A gripper finger's first segment is a 13 mm aluminium core between two 2 mm side plates. Two of these parts run across all three, in 4.00 mm holes 11.5 mm apart, to line the plates up and hold them against the core. The core's heel also stops the finger when it opens: it meets its stop with about 130 N, 10 mm before the first hole, and that force must pass into the plates without any slip. Neighbouring links sweep past with 1 mm of room outside each plate's face at some places, though screw heads up to 5 mm across fit at these holes. Six go into a gripper, 360 a year, and the plates must come off for service.

Screws alone would leave the alignment to their clearance, so the part is a ground pin with a thread in each end. The pin locates, and two short screws clamp.

- Diameter 3.99 mm slides into the 4.00 mm holes by hand, and so comes out again.
- The stack is 17 mm wide and the pin 16.6 mm long. Its ends stay 0.2 mm under both faces, so the screw heads press on the plates and not on the pin.
- M2.5 threads, 5.5 mm deep, leave a solid middle.
- The heel's force loads the nearer pin with 130 / 2 + 130 × 15.75 / 11.5 = 243 N, half to each plate. On the ring left round the thread, 7.6 mm², that is 16 MPa of shear.

Stainless 303 machines and taps easily. The pin is faced and tapped on the lathe, then ground to size.

The part in FreeCAD (millimetres):

```python
"""Core dowel. Lines up both first plates with the core, and takes the force of the core's stops"""

import math
import FreeCAD as App
import Part
from FreeCAD import Vector

THREAD_PITCH = {2: 0.4, 2.5: 0.45, 3: 0.5, 4: 0.7, 5: 0.8, 6: 1}
EDGE = 0.3
PLATE_T, CORE_W = 2, 13
CORE_DOWEL_D, CORE_THREAD, DRAW = 4, 5.5, 0.2  # a clamped pin ends so far under each face
FINGER_W = CORE_W + 2 * PLATE_T
CORE_DOWEL_LEN = FINGER_W - 2 * DRAW


def tap_depths(size, thread):
    """Depth of the tap and of the drill, for that length of full thread."""
    return thread, thread + 2 * THREAD_PITCH[size]


def bored(shape, at, way, d, depth, point=False):
    """One hole from a point along a direction; a blind one may end in the drill's point."""
    shape = shape.cut(Part.makeCylinder(d / 2, depth, at, way))
    if point:
        shape = shape.cut(Part.makeCone(d / 2, 0, d / 2 / math.tan(math.radians(59)), at + way * depth, way))
    return shape


def tapped(shape, at, way, size, thread):
    shape = bored(shape, at, way, size - THREAD_PITCH[size], tap_depths(size, thread)[1], point=True)
    return bored(shape, at, way, size, thread)


def pin(d, z0, z1, edge=EDGE):
    body = Part.makeCylinder(d / 2, z1 - z0, Vector(0, 0, z0))
    return body.makeChamfer(edge, [e for e in body.Edges if isinstance(e.Curve, Part.Circle)])


part = pin(CORE_DOWEL_D - 0.01, -CORE_DOWEL_LEN / 2, CORE_DOWEL_LEN / 2)
for s in (1, -1):
    part = tapped(part, Vector(0, 0, s * CORE_DOWEL_LEN / 2), Vector(0, 0, -s), 2.5, CORE_THREAD)

result = part
Part.show(result)
```
